At the lower end of a robot's lifting mast, a 120 mm square tube, one piece must join it to the turning head and carry the buffer that ends the upward travel. From the mast's axis, with x across and y to the rear, the head takes M10 screws at x = ±95, y = −80 and 42. Cables pass down the axis through a 50 mm opening. The buffer, 100 mm in diameter with an M12 stud 18 long, stands at x = −155, y = −55 and is hit with about 35 kN from above. A rib on the mast's side at y = −15 reaches out to x = −110. The head's motor begins at y = 64, and the trolley's plate passes at y = −120, with screw heads that stand out to y = −110. Eight a year.

The buffer's blow sets the thickness. Its axis is 45 mm beyond the rib's tip, so the plate bends there with 35 kN × 45 mm = 1.6 kN m. At that line it is 167 mm wide, and 20 mm of S235 sees 141 MPa.

One flat plate can do both jobs, so I laser-cut it with a tongue to the left. The tongue ends at x = −210, 5 mm past the buffer, and a slanted edge runs from it back to the main body, which is 230 mm wide. The rear edge stops at y = 62, just before the motor, and the front edge at −105 clears the trolley's plate by 15 mm and its screw heads by 5 mm.

Holes for the head's screws are 11 mm, and the M12 thread goes right through, so the 18 mm stud fits without bottoming. Holes and thread are cut after the mast is welded on, because the heat would shift them.

The model, in OpenSCAD:

```openscad
// Mast foot.

$fn = 96;
eps = 0.01;

function row(count, pitch, middle = 0) =
    [for (k = [0 : count - 1]) middle + (k - (count - 1) / 2) * pitch];

function grid(xs, ys) = [for (x = xs, y = ys) [x, y]];

CLEAR_10 = 11;
PLATE = 20;  // thickness
MAST = [120, 120, 6];
MAST_HALF = MAST[0] / 2;
FOOT_BUFFER = [-155, -55];
UP_BUFFER = [100, 45, 12, 18];
HEAD_WIDTH = 210;
HEAD_Y = [-105, 155];
HEAD_WALL = 20;
HEAD_SCREW_X = row(2, HEAD_WIDTH - HEAD_WALL);
HEAD_SCREW_Y = [-80, 42];
HEAD_BORE = 50;

half = HEAD_WIDTH / 2 + 10;
tongue = FOOT_BUFFER[0] - UP_BUFFER[0] / 2 - 5;

// Plain holes, down from a height.
module drill(points, d, face, depth) {
    for (p = points)
        translate([p[0], p[1], face - depth - eps])
            cylinder(d = d, h = depth + 2 * eps);
}

module outline() {
    offset(r = 10) offset(delta = -10)
        polygon([
            [tongue, HEAD_Y[0]],
            [half, HEAD_Y[0]],
            [half, MAST_HALF + 2],
            [-half, MAST_HALF + 2],
            [tongue, FOOT_BUFFER[1] + UP_BUFFER[0] / 2]
        ]);
}

difference() {
    linear_extrude(height = PLATE) outline();
    drill(grid(HEAD_SCREW_X, HEAD_SCREW_Y), CLEAR_10, PLATE, PLATE);
    drill([[0, 0]], HEAD_BORE, PLATE, PLATE);
    drill([FOOT_BUFFER], UP_BUFFER[2], PLATE, PLATE);
}
```
